An electric cylinder pushes a brake master cylinder with up to 3.5 kN, and this part holds the pair on the floor sheet of a vehicle's axle module. Their common axis lies 55 mm above the floor. The electric cylinder has a 90 mm flange with two M8 threads, 16 mm deep, at 36 mm on either side of the axis and level with it. The master cylinder's flange is 10 mm thick, with 9 mm holes in line with those threads. A 16 mm push rod moves between them. The cylinder weighs 3 kg and reaches 178 mm to one side; the master cylinder weighs 0.9 kg and reaches 136 mm to the other. The floor is 4 mm sheet with two 6.6 mm holes, 60 mm apart, under the part. Allow for shocks of 5 g. Sixty a year.

The 3.5 kN needn't pass through this part at all. If it stands between the two flanges, M8 screws through the master cylinder, the plate and into the electric cylinder close the force among themselves, at 1.75 kN each. The plate is only clamped, and carries weight.

That weight is uneven and tips the plate across its thickness by about 2 N·m, or 11 at 5 g. With 20 mm of foot the screws have a 10 mm lever, so the two M6 share 1.1 kN. A thin plate would load them far more. The 20 mm also give the edge threads solid metal, and let a 45 mm screw reach 15 mm into the M8 thread.

It is 6061 plate, laser-cut to 100 x 95 mm, then drilled and tapped in a jig. A 32 mm hole clears the push rod, and the upper corners are rounded to 20 mm.

CAD program (CadQuery, mm):

```python
"""Brake mount.

The origin lies on the cylinders' axis, in the middle of the plate's thickness. y is up, with the floor at y = -55; z points to the master cylinder.
DECK_LOW and BRAKE_Z are the heights of the floor and of the axis above the road.
"""

import cadquery as cq

PITCH = {3: 0.5, 4: 0.7, 5: 0.8, 6: 1, 8: 1.25, 10: 1.5, 12: 1.75}
CORE = {3: 2.5, 4: 3.3, 5: 4.2, 6: 5, 8: 6.8, 10: 8.5, 12: 10.2}  # tap drills
CLEAR = {3: 3.4, 4: 4.5, 5: 5.5, 6: 6.6, 8: 9, 10: 11, 12: 13}
BOTH = (1, -1)
DECK_LOW = 220
BRAKE_Z = 275
BRAKE_MOUNT = (100, 20, 95)
BRAKE_SCREW = 36
BRAKE_FOOT = 30

BRAKE_LOW = DECK_LOW - BRAKE_Z

width, thickness, height = BRAKE_MOUNT

mount = (
    cq.Workplane("XY", origin=(0, BRAKE_LOW, 0))
    .box(width, height, thickness, centered=(True, False, True))
    .edges("|Z and >Y")
    .fillet(20)
)

mount = (
    mount.faces(">Z")
    .workplane(origin=(0, 0, 0))
    .hole(2 * 16)
    .pushPoints([(s * BRAKE_SCREW, 0) for s in BOTH])
    .hole(CLEAR[8])
)

# Threads are plain, at their major diameter.
mount = (
    mount.faces("<Y")
    .workplane(origin=(0, BRAKE_LOW, 0))
    .pushPoints([(s * BRAKE_FOOT, 0) for s in BOTH])
    .cboreHole(CORE[6], 6, 15, depth=15 + 3 * PITCH[6])
)

result = mount
```
